Wanted: the part that turns planet motion into wheel motion. Datum z = 0 is its gear-side face; the wheel is on the −z side.

- Wheel, at z = −16.5: 20 mm pilot, six M4 (30° + 60°k) and three 4 mm dowels (0°, 120°, 240°) on a 30 mm circle.
- Main bearing: 40 × 52 × 7, z = −9.6 to −2.6, 1.6 kN in a landing.
- Seal sleeve: 37 mm bore, z = −16.5 to −9.6.
- Planet pins: three, 5 mm, on a 13.5 mm radius at 0°, 120° and 240°, 6 mm deep, 864 N each.
- Planet cage: centres on 40 mm at z = 0; three M3 on a 34 mm circle at 60°, 180° and 300°.
- Sun shaft's bearing: 15 mm outside, z = −9 to −4, fitted from the wheel side. A 16 mm sealed plug closes the bore behind it.
- Peak torque 35 Nm; 1,000 a year.

Everything here is round or a hole along the axis, so it is turned from bar and drilled from both faces. I take 7075 because the pin seats are small and highly loaded: 864 N comes onto 5 mm pins held over 6 mm. The part is anodised, since its face sits outside the seal. The seats of bearings, sleeve, cage, pins and dowels are masked for it: a 10 µm coat narrows a hole by about 0.01 mm, which is half of the pins' press.

The outside steps from 37 mm for the sleeve to 40 mm for the bearing, then to a 43 mm collar that the bearing stops against. Each ring goes on from the wheel side. Beyond the collar, a short 40 mm register centres the cage.

The pin seats are reamed 0.02 mm under size for a press fit. Pins and wheel dowels share the same three angles, so both are blind, with about 3 mm of metal between them. No pin, dowel or screw hole joins the gears' grease to the wet side.

The bore steps from 16 mm to 15 mm to 11.5 mm, so the last step stops the sun's bearing.

CAD program (CadQuery, mm):

```python
"""Output carrier."""

import math
import cadquery as cq

OUTPUT_Z = -16.5
BEARING_Z = -9.6
FLOOR_Z = 0
PRESS = 0.04
SLIP = 0.04
PITCH = {2.5: 0.45, 3: 0.5, 4: 0.7}
DRILL_POINT = 140
DOWEL_D = 4
OUTPUT_THREAD = 7.9
CAGE_THREAD = 7
MODULE = 0.5
SUN_TEETH = 18
PLANET_TEETH = 36
PLANET_R, PLANETS = MODULE * (SUN_TEETH + PLANET_TEETH) / 2, [0, 120, 240]
PIN_D = 5
PIN_SINK = 6
PIN_PRESS = 0.02
OUTPUT_BEARING = (40, 52, 7)
FRONT_BEARING = (6, 15, 5)
FRONT_Z = -9
SEAL_SLEEVE_BORE = 37
OUTPUT_R = 15
OUTPUT_HOLES = [30 + 60 * k for k in range(6)]
OUTPUT_DOWEL_SINK = 5
PILOT_D, PILOT_Z, CAP_D = 20, -18.5, 16
CAGE_R = 21.5
CAGE_TIP_Z = -1
CAGE_SCREW_R = 17
CAGE_SCREWS = [60, 180, 300]


def polar(r, angle):
    return r * math.cos(math.radians(angle)), r * math.sin(math.radians(angle))


def circle_of(r, angles):
    return [polar(r, a) for a in angles]


def turned(points):
    """A half section revolved about z."""
    return cq.Workplane("XZ").polyline(points).close().revolve(360, (0, 0, 0), (0, 1, 0))


def drill_depth(size, thread):
    return thread + 1.6 * PITCH[size]


def blind(steps, z, way):
    """The cutter of a blind hole from z along way: (diameter, depth) steps and the drill's point."""
    points, reached = [(0, z)], 0
    for d, depth in steps:
        points += [(d / 2, z + way * reached), (d / 2, z + way * depth)]
        reached = depth
    points.append((0, z + way * (reached + d / 2 / math.tan(math.radians(DRILL_POINT / 2)))))
    return turned(points)


def tapped(size, thread, z, way):
    return blind([(size, thread), (size - PITCH[size], drill_depth(size, thread))], z, way)


def reamed(d, depth, z, way):
    return blind([(d, depth), (d - 0.2, depth + 0.6)], z, way)


def placed(cutter, points):
    return cq.Workplane("XY").pushPoints(points).eachpoint(lambda loc: cutter.val().moved(loc))


BEARING_TOP = BEARING_Z + OUTPUT_BEARING[2]
FRONT_TOP = FRONT_Z + FRONT_BEARING[2]
JOURNAL_R, CARRIER_STEP_R = OUTPUT_BEARING[0] / 2, (SEAL_SLEEVE_BORE + PRESS) / 2
PILOT_R = (PILOT_D - SLIP) / 2
CARRIER_FACE = [(PILOT_R - 0.4, PILOT_Z), (PILOT_R, PILOT_Z + 0.4), (PILOT_R, OUTPUT_Z),
                (CARRIER_STEP_R - 0.3, OUTPUT_Z), (CARRIER_STEP_R, OUTPUT_Z + 0.3)]
CARRIER_SEAT = [(CARRIER_STEP_R, BEARING_Z + 0.3), (JOURNAL_R - 0.3, BEARING_Z + 0.3), (JOURNAL_R, BEARING_Z + 0.6),
                (JOURNAL_R, BEARING_TOP), (CAGE_R, BEARING_TOP)]
CARRIER_REGISTER = [(CAGE_R, CAGE_TIP_Z - 0.2), (JOURNAL_R, CAGE_TIP_Z - 0.2),
                    (JOURNAL_R, FLOOR_Z - 0.3), (JOURNAL_R - 0.3, FLOOR_Z)]
CARRIER_BORE = [(5.75, FLOOR_Z), (5.75, FRONT_TOP), (FRONT_BEARING[1] / 2, FRONT_TOP), (FRONT_BEARING[1] / 2, FRONT_Z - 0.5),
                (CAP_D / 2, FRONT_Z - 1.5), (CAP_D / 2, PILOT_Z + 1), (CAP_D / 2 + 0.4, PILOT_Z)]

pin_hole = blind([(PIN_D - PIN_PRESS, PIN_SINK), (PIN_D - 0.2, PIN_SINK + 0.6)], FLOOR_Z, -1)

carrier = (
    turned(CARRIER_FACE + CARRIER_SEAT + CARRIER_REGISTER + CARRIER_BORE)
    .cut(placed(tapped(4, OUTPUT_THREAD, OUTPUT_Z, 1), circle_of(OUTPUT_R, OUTPUT_HOLES)))
    .cut(placed(reamed(DOWEL_D, OUTPUT_DOWEL_SINK, OUTPUT_Z, 1), circle_of(OUTPUT_R, PLANETS)))
    .cut(placed(pin_hole, circle_of(PLANET_R, PLANETS)))
    .cut(placed(tapped(3, CAGE_THREAD, FLOOR_Z, -1), circle_of(CAGE_SCREW_R, CAGE_SCREWS)))
)

result = carrier
```
